Each pedal of a musician's foot controller has a body that holds its moving parts. Datum: centre of its underside, y away from the player, z up.

- The tread is 22 mm wide and swings 6° down on a 4 × 40 mm pin at y −39.5, z 13. Its toe, 54 to 65 mm from the pin, has its underside at z 14 at rest. After 6° it must stop, even under a 500 N stamp.
- A coil spring, 9 mm outside with 1 mm wire, stands at y 6.
- A microswitch 6.4 mm thick has holes 9.5 mm apart, centred at y −16, z 7, with its screws from the side.
- A 5 mm lamp sits at y 42, its flange at z 15.6.
- Wires, also those of the next pedal, cross at y 29.5 and are laid from above.
- A deck and plate lie on top at z 18, with eight 2.2 mm screws; two 2.9 mm screws come from below.
- Room: 42 × 104 mm.
- 200 a year.

The stamp decides the layout. A stop, 14 mm wide, rises from the underside to the toe, so the load goes straight down and spares the switch. Its top slopes 6° and meets the toe flat at full swing.

Nearly everything else opens upward, which lets a 40 × 98 × 18 mm block be printed in PETG in one piece, with 60 % infill for the load. A 22.8 mm channel guides the tread. The walls beside it are 8.6 mm thick and hold the pin in reamed 3.97 mm seats, a press fit.

A bracket carries the switch, with 5.2 mm holes in the opposite wall for the screwdriver. The floor is open beneath the switch's tags. A 6.6 mm stub centres the spring. The wire trough is 4 mm wide and cut down to z 6, and a thin rib keeps wires from under the toe. The lamp's post is slotted for its legs.

The model, in build123d:

```python
"""Pedal housing."""

from math import cos, radians, tan
from build123d import *

PILOT = 2.4
SMALL_PILOT = 1.8
PEDAL_W = 40
PEDAL_L = 98
HOUSING_H = 18
HOUSING_FLOOR = 2.4
HOUSING_RIB, FRONT_POSTS, TROUGH_Y, TROUGH_W, TROUGH_FLOOR = 12, -28.5, 29.5, 4, 6  # the wires are laid into the trough from above
PEDAL_SCREWS = [(side * x, y) for side in (-1, 1) for x, y in ((14.5, -44.5), (15.5, -32.5), (15.5, 34.5), (14.5, 42.5))]
HOUSING_SCREWS = [(-15.5, -20), (15.5, 14)]
HINGE_Y = -39.5
HINGE_Z = 13
TREAD_W = 22
TREAD_SWING = 6
TOE_T = 4
STOP_W = 14
STOP_YS = (15, 24)
BRACKET_H = 14
HINGE_SEAT = 3.97
TREAD_SPRING_Y = 6
TREAD_SPRING_D = 9
SWITCH_Y = -16
SWITCH_Z = 7
SWITCH_T = 6.4
SWITCH_HOLES = 9.5
PEDAL_LAMP_Y = 42
PEDAL_LAMP_HOLE = 6
PEDAL_LAMP_Z = 15.6  # its seat on the housing; its tip stays 0.8 under the plate's top
X = Vector(1, 0, 0)
Z = Vector(0, 0, 1)
CUT = Mode.SUBTRACT
UP = (Align.CENTER, Align.CENTER, Align.MIN)


def block(xs, ys, zs, mode=Mode.ADD):
    """A box between two values on each axis."""
    with Locations(tuple(sum(v) / 2 for v in (xs, ys, zs))):
        Box(*(abs(v[1] - v[0]) for v in (xs, ys, zs)), mode=mode)


def boss(d, start, way, length, mode=Mode.ADD):
    """A cylinder from a point along a direction."""
    with Locations(Plane(origin=start, z_dir=way)):
        Cylinder(d / 2, length, align=UP, mode=mode)


def hole(d, start, way, length):
    boss(d, start, way, length, CUT)


def lead_in(d, mouth, way, size=0.3):
    """The chamfer at the mouth of a hole."""
    with Locations(Plane(origin=mouth, z_dir=way)):
        Cone(d / 2 + size, d / 2, size, align=UP, mode=CUT)


def both(v):
    return -v, v


inside, trough = TREAD_W / 2 + 0.4, [TROUGH_Y + y for y in both(TROUGH_W / 2)]
with BuildPart() as housing:
    with BuildSketch():
        RectangleRounded(PEDAL_W, PEDAL_L, 3)
    extrude(amount=HOUSING_H)
    block(both(inside), both(PEDAL_L / 2 - 2), (HOUSING_FLOOR, HOUSING_H), CUT)
    block(both(PEDAL_W / 2), (FRONT_POSTS, trough[1]), (HOUSING_RIB, HOUSING_H), CUT)
    block(both(PEDAL_W / 2), trough, (TROUGH_FLOOR, HOUSING_H), CUT)
    block((-inside, STOP_W / 2), (trough[0] - 1.4, trough[0]), (0, HOUSING_H - 2))  # keeps the wires from under the toe
    # The stop lies flat under the toe at full swing, and takes the foot's load
    swing, under = radians(TREAD_SWING), HOUSING_H - HINGE_Z - TOE_T
    with BuildSketch(Plane.YZ):
        Polygon(*[(y, 0) for y in STOP_YS], *[(y, HINGE_Z + under / cos(swing) - (y - HINGE_Y) * tan(swing)) for y in STOP_YS[::-1]], align=None)
    extrude(amount=STOP_W / 2, both=True)
    boss(TREAD_SPRING_D - 2.4, (0, TREAD_SPRING_Y, 0), Z, HOUSING_FLOOR + 4)
    # The switch's bracket, room for its tags and wires, and a way for the driver
    block((-inside, -SWITCH_T / 2), [SWITCH_Y + y for y in both(9)], (0, BRACKET_H))
    block((-SWITCH_T / 2, 8), [SWITCH_Y + y for y in both(10.5)], (0, HOUSING_FLOOR), CUT)
    for y in both(SWITCH_HOLES / 2):
        hole(SMALL_PILOT, (-SWITCH_T / 2, SWITCH_Y + y, SWITCH_Z), -X, 8)
        hole(5.2, (inside, SWITCH_Y + y, SWITCH_Z), X, PEDAL_W / 2 - inside)
    # The lamp's flange sits on a post, slotted for its wires
    block(both(5), (PEDAL_LAMP_Y - 5, PEDAL_L / 2), (0, HOUSING_H))
    hole(PEDAL_LAMP_HOLE, (0, PEDAL_LAMP_Y, PEDAL_LAMP_Z), Z, HOUSING_H - PEDAL_LAMP_Z)
    block(both(1.8), (PEDAL_LAMP_Y - 5, PEDAL_LAMP_Y + 1), (HOUSING_FLOOR, HOUSING_H), CUT)
    for x, y in PEDAL_SCREWS:
        hole(SMALL_PILOT, (x, y, HOUSING_H), -Z, 8)
    for x, y in HOUSING_SCREWS:
        hole(PILOT, (x, y, 0), Z, 7.5)
    hole(HINGE_SEAT, (-PEDAL_W / 2, HINGE_Y, HINGE_Z), X, PEDAL_W)
    for x in (PEDAL_W / 2, -inside):
        lead_in(HINGE_SEAT, (x, HINGE_Y, HINGE_Z), -X, 0.5)

result = housing.part
```
